Above the work area of a PCR cabinet, clean air leaves a filter and should sink evenly. Two identical plates side by side form the ceiling below that filter; please design the plate.

From the plate's centre, the room is 321 mm to the line midway between the two plates and 324 mm to the side wall, 236 mm to the rear wall and 249 mm to the front wall. Just below the plate, a light bar on the front wall reaches to 233.5 mm from the centre and ends 107 mm short of the side wall; the plate is lifted past it. It hangs under two rails, 20 mm wide, that run front to back at ±190 mm. Each has 3.3 mm pilot holes at ±207 mm for 4.2 mm screws.

Each plate passes 0.13 m³/s, and the blowers can spare about 10 Pa. The filter paper, 20 mm above, tears at a touch, so fingers must not get through. One plate of each pair carries an air speed sensor with an M8 thread, 112 mm left of centre and 97.5 mm forward.

One person takes the plates down at each filter change. They are wiped with ethanol and stand in UV-C light. 600 a year.

Even flow needs some resistance spread over the whole plate, but only 10 Pa is available. The plate has 330 slots of 45 x 5 mm, which open 25% of its area. The air passes them at 0.13 / 0.0743 = 1.75 m/s, which costs about 0.6 x (1.75 / 0.62)² = 5 Pa. Slots 5 mm wide also keep fingers off the paper.

All slots are alike, so a turret punch makes each with one stroke of one tool. Webs of 8 and 11 mm keep the sheet flat during punching.

The material is 1 mm aluminium 5052, anodised against wiping. A plate weighs only 0.6 kg, easy to hold overhead while its four screws go in through 5.5 mm holes.

At 641 x 466 mm it leaves 1 mm between the plates, 3 mm or more at the side and rear walls, and 0.5 mm to the light bar on the way up. At the front wall this leaves 16 mm open. The light bar covers that gap from 8 mm below, but beyond its end a finger would fit through towards the paper. There the plate has a tab, 100 mm long and 10 mm deep, which narrows the gap to 6 mm. On the way up the tab clears the end of the light bar by 3.5 mm and the heads of the bar's screws by 1.6 mm. The left plate, which takes the sensor, has its tab at the left wall; the right plate is the same part turned over, with its tab at the right wall. Placed wrongly, the tab meets the light bar or the rear wall and the plate won't go up. An 8.5 mm hole for the sensor sits in the middle of a slot. Both plates have it, so there is only one part to stock.

The model, in FreeCAD:

```python
"""Diffuser."""

import FreeCAD as App
import Part
from FreeCAD import Vector

CLEAR = 5.5
SIDES = (-1, 1)
DIFFUSER = (641, 466)
DIFFUSER_T = 1
TAB = (100, 10)  # at the front left, keeps fingers out beyond the end of the light bar
SLOT, SLOT_PITCH, SLOT_COUNT = (45, 5), (56, 13), (11, 30)
DIFFUSER_SCREW_X = 190
DIFFUSER_SCREW_Y = 207
DIFFUSER_SCREWS = [(a * DIFFUSER_SCREW_X, b * DIFFUSER_SCREW_Y) for a in SIDES for b in SIDES]
PROBE_AT, PROBE_HOLE = (-2 * SLOT_PITCH[0], -7.5 * SLOT_PITCH[1]), 8.5  # in the middle of a slot


def rectangle(length, width, x=0, y=0):
    """Rectangular wire centred at x, y."""
    a, b = length / 2, width / 2
    return Part.makePolygon([
        Vector(x - a, y - b, 0),
        Vector(x + a, y - b, 0),
        Vector(x + a, y + b, 0),
        Vector(x - a, y + b, 0),
        Vector(x - a, y - b, 0),
    ])


slots = [
    rectangle(
        *SLOT,
        (i - (SLOT_COUNT[0] - 1) / 2) * SLOT_PITCH[0],
        (j - (SLOT_COUNT[1] - 1) / 2) * SLOT_PITCH[1],
    )
    for i in range(SLOT_COUNT[0])
    for j in range(SLOT_COUNT[1])
]
bores = [Part.Wire(Part.makeCircle(CLEAR / 2, Vector(x, y, 0))) for x, y in DIFFUSER_SCREWS]
a, b = DIFFUSER[0] / 2, DIFFUSER[1] / 2
outline = Part.makePolygon([
    Vector(-a, -b - TAB[1], 0),
    Vector(TAB[0] - a, -b - TAB[1], 0),
    Vector(TAB[0] - a, -b, 0),
    Vector(a, -b, 0),
    Vector(a, b, 0),
    Vector(-a, b, 0),
    Vector(-a, -b - TAB[1], 0),
])
profile = Part.makeFace([outline] + slots + bores, "Part::FaceMakerBullseye")
diffuser = profile.extrude(Vector(0, 0, DIFFUSER_T))
diffuser = diffuser.cut(Part.makeCylinder(PROBE_HOLE / 2, 3 * DIFFUSER_T, Vector(*PROBE_AT, -DIFFUSER_T)))

result = diffuser
Part.show(result)
```
